A bottle capper needs a clutch that slips at about 2 N m, and at up to 3 N m when set tight. You have the driving half.

Datum: the face toward the balls. Three 6 mm steel balls sit in the driven half, evenly spaced on a 23 mm circle. Engaged, their centres lie 1.8 mm below your face. A spring presses them up with 200 N as set, and about 330 N at the tightest. When the clutch slips they roll over your face at up to 500 rpm, once for every cap.

The gearbox shaft ends in a hexagon, 9.9 mm across flats and with its corners rounded to a radius of 1.2 mm, which reaches down to the datum. Above, at 14 mm, the part bears on the inner ring of a 6001 bearing, which is 17 mm across. The housing's bore is 35 mm. Everything is greased. We need 24 a year.

Dimple slope sets the torque. With 30 degrees, 200 N x tan 30° x 11.5 mm gives 1.3 N m without friction, and greased friction brings it to about 2 N m. At 45 degrees the same sum starts at 2.3 N m and ends above 3, too high for the normal setting.

The dimples are plain cones, 1.66 mm deep and 5.8 mm wide, placed so that a ball centred 1.8 mm below the face touches the slope.

Each ball presses on a small spot and rolls across the face at every cap, so the part is O1 tool steel: turned, broached and dimpled, then hardened, with the balls' track ground.

The disc is 33 mm, 1 mm clear of the housing all round. It tapers to 16 mm at the top, so that it touches only the bearing's inner ring. The 10 mm hexagon runs right through and slides onto the shaft, leaving about 2.3 mm of wall at its corners.

CAD program (CadQuery, mm):

```python
"""Clutch driver. Its three dimples push the balls out at the set torque."""

import math
import cadquery as cq

UPPER_BEARING_Z = 14
BALL_D, BALL_R, BALL_Z, BALLS, BALL_TURN, DRIVE_HEX = 6, 11.5, -1.8, 3, 30, 10
DIMPLE_SLOPE = 30
DIMPLE = BALL_Z + BALL_D / 2 / math.cos(math.radians(DIMPLE_SLOPE))
DIMPLE_D = 2 * DIMPLE / math.tan(math.radians(DIMPLE_SLOPE))

driver = (
    cq.Workplane("XZ")
    .polyline([
        (0, 0),
        (33 / 2 - 0.5, 0),
        (33 / 2, 0.5),
        (33 / 2, 8),
        (16 / 2, UPPER_BEARING_Z),
        (0, UPPER_BEARING_Z),
    ])
    .close()
    .revolve(360, (0, 0), (0, 1))
)

hexagon = (
    cq.Workplane("XY")
    .polygon(6, DRIVE_HEX / math.cos(math.radians(30)))
    .extrude(UPPER_BEARING_Z)
    .edges("|Z")
    .fillet(0.8)
)

dimple = cq.Solid.makeCone(DIMPLE_D / 2, 0, DIMPLE)
dimples = (
    cq.Workplane("XY")
    .polarArray(BALL_R, BALL_TURN, 360, BALLS)
    .eachpoint(lambda loc: dimple.moved(loc), combine=False)
)

result = driver.cut(hexagon).cut(dimples)
```
